The upright inside a greeting robot's column carries the head and everything between. Heights start at its lower end, where a 6 mm aluminium foot plate is cut to fit round it and joined to it.

Two neck cheeks lie on its left and right faces, seen from the front, and must stand 40 mm apart, for the tilt servo between them. The servo's room begins at 835 mm. Two M5 bolts, at 760 and 798 mm, clamp the cheeks. Each runs in a stepped sleeve, body 9.97 mm and spigot 7.97 mm, which enters from the right, rests inside the left wall and centres the cheeks.

M4 screws hold the rest:
- one on each side at 148, 426 and 710 mm;
- pairs 20 mm apart, in front at 218, 550, 658 and 784 mm, behind at 209 and 784 mm.

Sheet parts must lie flat there. Visitors bend the foot with up to 30 N m. Keep it light, since weight up here makes the robot tip. 200 a year.

The cheeks ask for two flat faces 40 mm apart, and a square tube of that size has them as bought. A 2 mm wall is enough: its section modulus is 3,670 mm³, so 30 N m makes 8 MPa at the foot. Aluminium 6063 keeps it light and can be welded to the foot plate. It is sawn to 814 mm, which ends 21 mm below the servo's room.

A 2 mm wall holds fewer than three turns of an M4 thread, so all 18 screw places are 6 mm holes for rivet nuts. Each hole is countersunk to 7 mm, so that the nut's head lies flush and sheets bear on the tube.

At 760 and 798 mm the right wall has 10 mm holes and the left one 8 mm holes. The sleeve's body passes the first and stops at the second, so the bolt can't flatten the tube. These holes are reamed in line, 0.03 mm larger than the sleeves, because they place the head's axis.

The model, in FreeCAD:

```python
"""Mast. z = 0 is the floor under the robot, 216 below the mast's lower end; its front faces -y."""

import FreeCAD as App
import Part
from FreeCAD import Vector

SKIRT_WALL = 3
SKIRT_Z = 20
CHASSIS_T = 6
CHASSIS_Z = SKIRT_Z + SKIRT_WALL
FLOOR_Z = CHASSIS_Z + CHASSIS_T
STANDOFF_L = 112
DECK_T = 4
DECK_Z = FLOOR_Z + STANDOFF_L
DECK_TOP = DECK_Z + DECK_T
POST_L = 65
BRIDGE_T = 6
MAST_W, MAST_WALL, MAST_TOP = 40, 2, 1030
BRIDGE_Z = DECK_TOP + POST_L
FOOT_Z = BRIDGE_Z + BRIDGE_T
SLOT_Z = 398
GRILLE_Z = 820
RIB_Z = (352, 630, 914)
MAST_TAB_SCREW_Z = 12
CAMERA_FOOT = 36
SPEAKER_PITCH = 108
MAST_SCREW_X = 10
NECK_SCREW_Z = 1000
CHEEK_BOLTS = (976, 1014)
CHEEK_HOLE = 8
CRUSH_HOLE = 10
RIVET_NUT_D = 6
RIVET_NUT_HEAD = 7
X, Y = Vector(1, 0, 0), Vector(0, 1, 0)
SIDES = (1, -1)
COMPUTER_Z = 425


def bore(points, diameter, depth, along):
    return [Part.makeCylinder(diameter / 2, depth, p, along) for p in points]


MAST_R = 2.5


def mast_pilots(z, face=0):
    """A pair of rivet nuts at height z, and their way in: on the mast's sides, or both on its front (-1) or back (1)."""
    if face:
        return [(Vector(side * MAST_SCREW_X, face * MAST_W / 2, z), Y * -face) for side in SIDES]
    return [(Vector(side * MAST_W / 2, 0, z), X * -side) for side in SIDES]


SHEET_PILOTS = [*(p for z in RIB_Z for p in mast_pilots(z + MAST_TAB_SCREW_Z)), *mast_pilots(SLOT_Z + CAMERA_FOOT, -1), *mast_pilots(COMPUTER_Z, 1)]
BOX_PILOTS = [p for end in SIDES for p in mast_pilots(GRILLE_Z + end * SPEAKER_PITCH / 2, -1)]
NECK_PILOTS = [*mast_pilots(NECK_SCREW_Z, -1), *mast_pilots(NECK_SCREW_Z, 1)]
MAST_PILOTS = SHEET_PILOTS + BOX_PILOTS + NECK_PILOTS


def rounded_bar(width, radius):
    """A square bar over the mast's full height, with its upright edges rounded."""
    bar = Part.makeBox(width, width, MAST_TOP - FOOT_Z, Vector(-width / 2, -width / 2, FOOT_Z))
    return bar.makeFillet(radius, [e for e in bar.Edges if e.BoundBox.ZLength > 1])


mast = rounded_bar(MAST_W, MAST_R).cut(rounded_bar(MAST_W - 2 * MAST_WALL, MAST_R - MAST_WALL))

holes = []
for point, along in MAST_PILOTS:
    hole = Part.makeCylinder(RIVET_NUT_D / 2, MAST_WALL, point, along)
    # 90 degree countersink: as deep as its radius
    sink = Part.makeCone(RIVET_NUT_HEAD / 2, 0, RIVET_NUT_HEAD / 2, point, along)
    holes.append(hole.fuse(sink))
holes += bore([Vector(-MAST_W / 2, 0, z) for z in CHEEK_BOLTS], CHEEK_HOLE, MAST_WALL, X)
holes += bore([Vector(MAST_W / 2, 0, z) for z in CHEEK_BOLTS], CRUSH_HOLE, MAST_WALL, -X)
mast = mast.cut(holes)

result = mast.removeSplitter()
Part.show(result)
```
